Each pole of a dry-indoor, 500 V three-pole disconnector needs a V-0 part that holds a 10x38 fuse (caps 10.3 ±0.1, length 38 to 38.6) and tilts it, from 7° back, 67° forward out of live clips under 60 N at its grip; 300,000 a year. In mm forward and up from the pivot, fuse upright, its foot is at (-8.5,-13); jaws 5.6 wide and at least 9.9 apart take it at heights 21.8 and -10; the housing's nose stops the grip along (17.1,25.3), (10.1,14.5), (14.7,9.4); 3x16 pins join neighbours, 17.8 away, at (15.9,11.6); cover hooks catch at (4.7,15.3); a 10.8x4 window seats at (13.2,1.2), a 4x10 lamp at (6.2,1.2) and two cap-touching strips on 2.4x2.9 feet at (-0.35,7), 4.2 off centre. Pivot holes of 7.1 sit in walls 14.2 apart, which also have 1.4 holes for a sealing wire at (10.7,-5.1) when shut; a sill 12.9 and a ridge 13.25 below the pivot keep it open, with the upper clip screened.

The fuse has to swing through its clips, so the carrier must leave both caps bare where the jaws grip. Two arches hold the fuse, joined by a spine 8.4 mm wide that clears the 9.9 mm jaw gap by 0.75 mm a side.

I mould it in PA6 V0, which insulates and can flex as a catch. The mould parts on the middle plane, with one slide for the bore and lamp bay and one for the window. The bore is 10.5 mm at its floor and widens upward, so its slide releases.

Hollow 6.8 mm hubs turn in the 7.1 mm holes. A 1.3 mm thick pawl carries a bead reaching 14.3 mm from the pivot. It bends 14.3 − 13.25 = 1.05 mm over the ridge and drops behind it. The front slopes at 60° to land flat on the sill, and a finger on the upper arch screens the clip.

The grip is cored to a 1.4 mm web. Neighbouring webs stand 17.8 − 1.4 = 16.4 mm apart, which traps the 16 mm pins.

The model, in build123d:

```python
"""Carrier, built from the pivot with the fuse upright and forward along -Y.

LIP, NOTCH, CHEEK, PIVOT, SEAL_AT, GRIP and GRIP_HOLLOW are instead forward from the rail seat
and up from the rail's middle, with the carrier shut; from_pivot brings them over.
"""

from math import cos, radians, sin
from build123d import *

SIDE = Plane((0, 0, 0), x_dir=(0, -1, 0), z_dir=(-1, 0, 0))
LEFT, RIGHT = BOTH = (-1, 1)
PITCH = 17.8
HALF = PITCH / 2
DRAFT, CORE_DRAFT, PLAY, WALL = 1, 0.6, 0.2, 1.2
ROOM = HALF - 1.8  # seam to side wall
LIP = (52.9, 19.7)
NOTCH = (47.3, 8.1)
CHEEK = (52.4, 3.6, 20)
PIVOT, HUB, HUB_BORE, SWING = (39, -7.5), 6.8, 4.5, 67
SEAL_AT, SEAL = (50.2, -11.3), 1.4
FUSE_CAP, FUSE_LONG, FUSE_AXIS, FUSE_FOOT = 10.3, 38, -8.5, -13  # its place is from the pivot
LEAN = 7  # shut, the fuse leans back
SHUT = Pos(*PIVOT) * Rot(0, 0, LEAN)
GRIP = [(60.4, 22.9, 1), LIP, NOTCH, CHEEK, (54.6, -1.8), (55.9, -1.2), (57, -1.2), (57.3, 0.3), (56, 0.6),
        (57.3, 6.4), (58.7, 6.4)]
GRIP_HOLLOW = [(59.2, 21.1), (53.7, 18.8), (48.6, 8.4), (51.6, 5.8), (56, 7.6), (57.7, 7.6)]
CARRIER_HALF, GRIP_HALF, SPINE_HALF, GUARD_HALF, WEB = ROOM - PLAY, HALF - 0.15, 4.2, 3.3, 1.4
OPEN = SWING - LEAN
DRUM, PARTITION, HUB_JACKET = 12.9, -4.8, 3
HEEL = -DRUM * cos(radians(OPEN))  # below this the carrier passes between the lower jaws
TIE_AT = (15.9, 11.6)
TIE = 3
TIE_TIGHT = 0.08
TIE_SEAT = 4.5
DECK_LINE = [(12.5, 18.3), (3.4, 19.4), (PARTITION, 21.7)]
ARCH, ARCHES, SPINE_EDGE, SPINE_BACK = 6.8, [(10.5, 14), (HEEL, -3.5)], FUSE_AXIS - 4, -16
STIRRUP = [(SPINE_BACK, FUSE_FOOT + 2), (SPINE_BACK, FUSE_FOOT - WALL), (-12, FUSE_FOOT - WALL), (-11.4, FUSE_FOOT - 0.5),
           (-11.4, FUSE_FOOT + 2)]
PAWL_ROOT, PAWL_GAP, PAWL_ANGLE, PAWL, PAWL_THICK = (-1.2, -12.2), 1.2, -45, 2.8, 1.3  # holds it open
PAWL_RELIEF = [(PAWL_ROOT[0], -DRUM), (PAWL_ROOT[0], -5, 1.5), (8.8, -5), (8.8, HEEL), (DRUM, HEEL), (DRUM, -DRUM)]
GUARD = [(-14.3, 13.6), (-17.1, 17.7), (-18.2, 16.8), (-15.1, 12.3), (-14.3, 12.3)]
CORINGS = [[(10.2, 4.6), (15.2, 4.6), (13.5, 9), (10.2, 13)], [(9.5, -2), (12.3, -2), (11.5, -3.5), (9.5, -3.5)]]
HOOK_AT = 4.7
HOOK_WIDE = 2.4
HOOK_CATCH = 15.3
HOOK_END = 13.9
BAY, BAY_HALF, BAY_FLOOR = (-1.9, 8.9), CARRIER_HALF - WALL, 11
STRIP_T = 0.4
STRIP_EDGE = 3
STRIP_WIDE = 1.3
FOOT_WIDE = 2.4
STRIP_UP = 7
STRIP_TIGHT = 0.06
STRIP = [(0.9, 3.7), (0.9, 0), (-1.6, 0), (-1.6, 2.2), (-3.7, 5.5), (-5.1, 11.8), (-3.5, 13.6)]
FOOT_FRONT, FOOT_HIGH, FOOT_REAR = *STRIP[0], STRIP[2][0]
FOOT_SIDE, FOOT_AT = STRIP_EDGE + FOOT_WIDE / 2, (FOOT_FRONT + FOOT_REAR) / 2
WINDOW, WINDOW_UP, WINDOW_SEAT = (10.8, 4), 1.2, 13.2
TUNNEL = (8.6, 3)
LAMP_AT = 6.2
LAMP_LONG = 10
LAMP_FOOT = WINDOW_UP - LAMP_LONG / 2


def shape(corners):
    """A face from its corners; a third number rounds that corner."""
    with BuildSketch() as sketch:
        with BuildLine():
            Polyline([c[:2] for c in corners], close=True)
        make_face()
        for c in corners:
            if len(c) == 3:
                fillet(sketch.vertices().sort_by_distance((*c[:2], 0))[0], c[2])
    return sketch.sketch


def panel(a0, a1, b0, b1):
    return shape([(a0, b0), (a1, b0), (a1, b1), (a0, b1)])


def disc(at, across):
    return Pos(*at) * Face(Wire.make_circle(across / 2))


def polar(radius, angle):
    return radius * cos(radians(angle)), radius * sin(radians(angle))


def drafted(sketch, plane, start, end, mode=Mode.ADD, angle=DRAFT):
    """Extrudes a sketch from start to end off a plane, narrowing by the mould's draft."""
    base, way = plane.offset(start), plane.z_dir * (end - start)
    prisms = [Solid.extrude(base * face, way) for face in sketch.faces()]
    add([p.draft(p.faces().filter_by(plane, reverse=True), Plane(base.origin, z_dir=way), angle) for p in prisms], mode=mode)


def pad(sketch, sides, end, start=0, mode=Mode.ADD):
    """A drafted feature of the side view, from start to end off the seam."""
    for side in sides:
        drafted(sketch, SIDE, -side * start, -side * end, mode)


def pocket(sketch, sides, end, start=0):
    pad(sketch, sides, end, start, Mode.SUBTRACT)


def carrier_bore(top=45):
    """The fuse's bore, the lamp's bay and the pockets and channels for its strips, all open upward."""
    with BuildPart() as part:
        drafted(disc((0, -FUSE_AXIS), FUSE_CAP + PLAY), Plane.XY, FUSE_FOOT, top, angle=-CORE_DRAFT)
        for half, rear, front, floor in ((BAY_HALF - 0.1, *BAY, BAY_FLOOR), (5.2, LAMP_AT - 2.3, LAMP_AT + 2.1, LAMP_FOOT),
                                         (STRIP_EDGE - 1.4, BAY[0] + PLAY, LAMP_AT, HUB / 2)):
            drafted(panel(-half, half, -front, -rear), Plane.XY, floor, top, angle=-CORE_DRAFT)
        for side, floor in ((LEFT, STRIP_UP - FOOT_HIGH), (RIGHT, STRIP_UP - STRIP_T / 2)):
            with BuildSketch(Plane.XY.offset(floor)) as seat:
                with Locations((side * FOOT_SIDE, -FOOT_AT)):
                    Rectangle(FOOT_WIDE + PLAY, FOOT_FRONT - FOOT_REAR + STRIP_T - STRIP_TIGHT)
            extrude(amount=3)
            drafted(seat.sketch_local, Plane.XY, floor + 3, BAY_FLOOR, angle=-CORE_DRAFT)
        for side, front, floor in ((LEFT, -HUB_JACKET - PLAY, HEEL - 1), (LEFT, FOOT_REAR, 0), (RIGHT, FOOT_REAR, STRIP_UP)):
            channel = panel(side * (STRIP_EDGE - 0.15), side * (STRIP_EDGE + STRIP_WIDE + 0.1), -front, -FUSE_AXIS - 2.5)
            drafted(channel, Plane.XY, floor, top, angle=-CORE_DRAFT)
        Cylinder(HUB_JACKET, PITCH, rotation=(0, 90, 0), mode=Mode.SUBTRACT)
    return part.part


def window_bore(front=35):
    """The window's seat and the light's way to it."""
    with BuildPart() as part:
        for size, start in (([side + PLAY for side in WINDOW], WINDOW_SEAT), (TUNNEL, LAMP_AT)):
            with BuildSketch(mode=Mode.PRIVATE) as oval:
                with Locations((0, WINDOW_UP)):
                    SlotOverall(*size)
            drafted(oval.sketch, Plane.XZ, start, front, angle=-CORE_DRAFT)
    return part.part


from_pivot = SHUT.inverse()
with BuildPart() as part:
    # Two arches and a spine round the fuse, cut away where the jaws pass
    pad(panel(SPINE_BACK, SPINE_EDGE, FUSE_FOOT, ARCHES[0][0] + 1), BOTH, SPINE_HALF)
    pad(shape(STIRRUP), BOTH, GUARD_HALF)
    for low, high in ARCHES:
        pad(panel(SPINE_BACK, -HUB_JACKET, low, high), BOTH, CARRIER_HALF)
    with BuildSketch():
        SlotCenterToCenter(-2 * FUSE_AXIS, 2 * ARCH, rotation=90)
    extrude(amount=FUSE_LONG, both=True, mode=Mode.INTERSECT)
    pad(shape(GUARD), BOTH, GUARD_HALF)
    # Body; its flat front lands on the sill when open
    toe = Vector(polar(DRUM, OPEN - 90))
    brow = toe + polar(12.5, OPEN)
    pad(shape([(PARTITION, HEEL), (toe.X, toe.Y), (brow.X, brow.Y), (15.8, 17.9), *DECK_LINE[1:]]), BOTH, CARRIER_HALF)
    pad(panel(PARTITION, DRUM, -DRUM - 1, 0) & disc((0, 0), 2 * DRUM), BOTH, SPINE_HALF)
    pad(disc(polar(DRUM, PAWL_ANGLE), PAWL), BOTH, CARRIER_HALF)
    pad(from_pivot * shape(GRIP), BOTH, GRIP_HALF)
    pad(disc((0, 0), HUB), BOTH, GRIP_HALF, CARRIER_HALF)
    # Grip and body are cored from both sides
    with BuildSketch(mode=Mode.PRIVATE) as hollows:
        add([*map(shape, CORINGS), from_pivot * shape(GRIP_HOLLOW)])
        add(disc(TIE_AT, TIE + 2), mode=Mode.SUBTRACT)
    pocket(hollows.sketch, BOTH, WEB / 2, GRIP_HALF)
    # The drum's rim is cut free as a pawl, whose bead drops behind a ramp in the nose's floor
    with BuildSketch(mode=Mode.PRIVATE) as relief:
        Circle(DRUM - PAWL_THICK)
        add(shape(PAWL_RELIEF), mode=Mode.INTERSECT)
        add(panel(LAMP_AT, 2 * DRUM, HEEL - PAWL_GAP, HEEL + PLAY))
    pocket(relief.sketch, BOTH, 0, CARRIER_HALF)
    pocket(panel(PARTITION, 0, HEEL - 1.2, HEEL + 1.8), [LEFT], STRIP_EDGE - PLAY, CARRIER_HALF)  # frees the lower strip's tip
    pocket(disc((0, 0), HUB_BORE), BOTH, 0, GRIP_HALF)
    pocket(disc(TIE_AT, TIE + 0.2), BOTH, TIE_SEAT, GRIP_HALF)
    pocket(from_pivot * disc(SEAL_AT, SEAL), BOTH, 0, CARRIER_HALF)
    with BuildSketch(SIDE):
        add(disc(TIE_AT, TIE - 1))
        add(panel(HOOK_AT - HOOK_WIDE / 2 - 0.1, HOOK_AT + HOOK_WIDE / 2 + 0.1, HOOK_END, HOOK_CATCH + 0.05))
    extrude(amount=HALF, both=True, mode=Mode.SUBTRACT)
    # Seats for the tie pins, which are captive between the webs of two grips
    for side in BOTH:
        with BuildSketch(SIDE.offset(side * WEB / 2)):
            add(disc(TIE_AT, TIE - TIE_TIGHT))
        extrude(amount=side * HALF, mode=Mode.SUBTRACT)
    add([carrier_bore(), window_bore()], mode=Mode.SUBTRACT)

result = part.part
```
